- Job: tie a printed wrist brace to a fabric forearm splint, along the back of the hand. It must be possible to shape it by hand to each wearer.
- Datum: the rear end of the brace's strut, a flat 14 mm wide.
- On the strut: a key 8 mm long, 4 mm wide and 1.6 mm high, from 28 to 36 mm ahead of the datum. M3 threads lie 15 mm ahead, 2.5 mm off centre toward the thumb, and 5 mm ahead on centre.
- Cable ties close round strut and stay 21, 28 and 34 mm ahead; wires lie on top.
- In the splint: a pocket for a strip 20 mm wide and 2 mm thick, ending 176 mm behind the datum. From 4 mm behind, it slopes 2° away from the hand. The strip is sewn in.
- The splint slides onto the brace from behind.
- Bending: 2 N m at the datum. Skin contact through cloth, sweat.
- Quantity: 5 a year.

A strip that is bent by hand yet carries 2 N m suits soft aluminium sheet. In 5052-H32, 20 × 1.9 mm has a section modulus of 12 mm³, so the stress is about 165 MPa, under a yield near 190 MPa. At the rear screw hole, when the load lifts the strip off the strut, it comes near 200 MPa; the worst load may leave a slight bend there, to be straightened by hand. The strip is laser-cut, bent by 2°, drilled and anodised black against sweat.

The front narrows to 14 mm, the strut's own width, so the ties can close round both. Its nose is forked with a 4.3 mm slot, open forward, which slides onto the key as the splint comes on. The key is lower than the sheet is thick, so nothing stands up under the wires.

Two 3.4 mm holes take the M3 screws behind the ties. At the rear, two 2 mm holes take the stitching, and 6 mm corner radii keep the end from cutting the cloth.

CAD program (FreeCAD, mm):

```python
"""Back stay. Screwed to the brace and stitched into its pocket; soft enough to be shaped to each wearer. x runs toward the elbow, and
the brief's datum, the strut's rear end, is at x = 110. The thumb side is -y. z is away from the hand, from the strut's flat"""

import math
import FreeCAD as App
import Part
from FreeCAD import Vector

CLEAR = {2: 2.3, 2.5: 2.8, 3: 3.4}
PRINT_PLAY = 0.3
SHEET_T = 1.9  # stock gauge for 2 mm
BEND_R = SHEET_T
BAND_X = 41.5
STRUT_W = 14
BACK_SCREWS = [(95, -2.5), (105, 0)]  # behind the ties and beside the wires
STAY_KEY_X, STAY_KEY = 78, (8, 4, 1.6)  # on the strut, sunk in the back stay's forked nose
STAY_W, STAY_BEND_X, STAY_END, STAY_ANGLE, STAY_END_R = 20, 114, 285, 2, 6
BACK_STAY_START = 71
BACK_STAY_FLARE = (95, 101)
STITCH_X, STITCH_Y, STITCH_HOLE = 275, 5, 2


def bore(spots, d, depth):
    """Rods up from the XY plane; subtracted, they are holes."""
    return [Part.makeCylinder(d / 2, depth, Vector(x, y, 0)) for x, y in spots]


def mirrored(half):
    """A whole outline from its half on the +y side."""
    return half + [(x, -y) for x, y in reversed(half)]


def stay_rise(x):
    """How far a stay has left the brace's face at x."""
    return max(x - STAY_BEND_X, 0) * math.tan(math.radians(STAY_ANGLE))


def stay_side(start):
    """A stay from the side, on the XZ plane."""
    slant = math.radians(STAY_ANGLE)
    inner_r = BEND_R + SHEET_T
    # both bends share one centre
    centre = Vector(STAY_BEND_X - inner_r * math.tan(slant / 2), 0, inner_r)

    def bend(r):
        return [centre + Vector(r * math.sin(a), 0, -r * math.cos(a)) for a in (0, slant / 2, slant)]

    inner, outer = bend(inner_r), bend(BEND_R)
    inner_end = Vector(STAY_END, 0, stay_rise(STAY_END))
    outer_end = inner_end + Vector(-SHEET_T * math.sin(slant), 0, SHEET_T * math.cos(slant))
    inner_start, outer_start = Vector(start, 0, 0), Vector(start, 0, SHEET_T)
    side = [
        Part.LineSegment(inner_start, inner[0]),
        Part.Arc(*inner),
        Part.LineSegment(inner[2], inner_end),
        Part.LineSegment(inner_end, outer_end),
        Part.LineSegment(outer_end, outer[2]),
        Part.Arc(*reversed(outer)),
        Part.LineSegment(outer[0], outer_start),
        Part.LineSegment(outer_start, inner_start),
    ]
    return Part.Face(Part.Wire([s.toShape() for s in side]))


def stay_outline(end):
    """A stay from above, as a tall block. The back stay narrows to the strut's width, and its nose is forked for the strut's key"""
    half = STAY_W / 2
    slot_r = (STAY_KEY[1] + PRINT_PLAY) / 2
    slot_x = STAY_KEY_X + (STAY_KEY[0] - STAY_KEY[1]) / 2 + PRINT_PLAY
    points = mirrored([
        (slot_x, slot_r),
        (BACK_STAY_START, slot_r),
        (BACK_STAY_START, STRUT_W / 2),
        (BACK_STAY_FLARE[0], STRUT_W / 2),
        (BACK_STAY_FLARE[1], half),
        (end, half),
    ])
    points = [Vector(x, y, -STAY_W) for x, y in points]
    slot_end = Part.Arc(points[-1], Vector(slot_x + slot_r, 0, -STAY_W), points[0]).toShape()
    outline = Part.Wire(Part.makePolygon(points).Edges + [slot_end])
    block = Part.Face(outline).extrude(Vector(0, 0, 2 * STAY_W))

    for x, r in ((end, STAY_END_R), (BACK_STAY_START, 2)):
        # upright edges have their middle at z = 0
        upright = [e for e in block.Edges if abs(e.CenterOfMass.x - x) < 0.01 and abs(e.CenterOfMass.z) < 0.01]
        block = block.makeFillet(r, upright)
    return block


side = stay_side(BAND_X)
side.translate(Vector(0, -STAY_W, 0))
stay = side.extrude(Vector(0, 2 * STAY_W, 0))
stay = stay.common(stay_outline(STAY_END))
for rod in bore(BACK_SCREWS, CLEAR[3], SHEET_T):
    stay = stay.cut(rod)
for rod in bore([(STITCH_X, s * STITCH_Y) for s in (1, -1)], STITCH_HOLE, STAY_W):
    stay = stay.cut(rod)

result = stay
Part.show(result)
```
